A slip clutch lets a robot's head give way when a child pushes it. Something must pass the springs' force on to the outer friction lining.

- Shaft: 16 mm, with one flat 7 mm from its axis.
- Lining: 34 mm outside, 16.4 mm inside, of phenolic laminate. It must be pressed evenly, as the slip torque depends on it.
- Disc spring on the other side: presses with 470 N through its inner edge, 16.5 mm across.
- Behind the springs sits the nut that sets the torque. Slipping must never turn it.
- The clutch slips at 3 N m, half of it at this lining.
- It runs dry and has to keep its setting for years. 50 a year.

Two things can spoil the setting: a nut that creeps, and a lining pressed only near its bore.

Against the first, the hole is D-shaped. Its flat meets the shaft's flat with 0.15 mm of play, so the washer turns with the shaft and drags neither spring nor nut. Half the slip torque, 1.5 N m, puts about 390 N on the flat's edge, 3.9 mm from its middle.

Against the second, the washer covers the lining's full 34 mm, but alone it can't spread a force that arrives at a 16.5 mm ring. Under an even pressure, 470 N would dish it by about 0.03 mm from bore to rim at 2 mm thick, and still by 0.01 mm at 3 mm, and the lining gives less than 0.001 mm. So the rim would lift, and the lining would be pressed mainly near its bore. The washer is therefore 3 mm thick, and a steel pressure ring between it and the spring touches it only on a raised rim 26 to 28 mm across. The ring dishes too, and so bears on the rim's inner edge, 26 mm across, which is where an even pressure on the lining balances. From there the force dishes the washer by only about 0.0002 mm, and the lining is pressed over its full width.

The washer relies on two things that are asked of the clutch's designer: this ring, 28 mm outside, bored 16.1 mm and 3 mm thick with its 0.5 mm rim, and a shaft 4 mm longer, for which the head has room.

Stainless 304 sheet needs no plating, which would rub off into a dry lining. The D-hole comes from the laser with the outline, and tumbling takes off the burrs.

CAD program (OpenSCAD, mm):

```openscad
// Thrust washer. Its flat turns it with the shaft, so a slipping head can't loosen the nut.

$fn = 96;

CLUTCH_D = 34;
CLUTCH_SHAFT = 16;
CLUTCH_FLAT = 7;
THRUST_T = 3;  // a pressure ring brings the spring's force in 26 mm across

module hole() {
    intersection() {
        circle(CLUTCH_SHAFT / 2 + 0.15);
        translate([-CLUTCH_FLAT - 0.15, -CLUTCH_SHAFT])
            square(2 * CLUTCH_SHAFT);
    }
}

module washer() {
    linear_extrude(THRUST_T)
        difference() {
            circle(CLUTCH_D / 2);
            hole();
        }
}

washer();
```
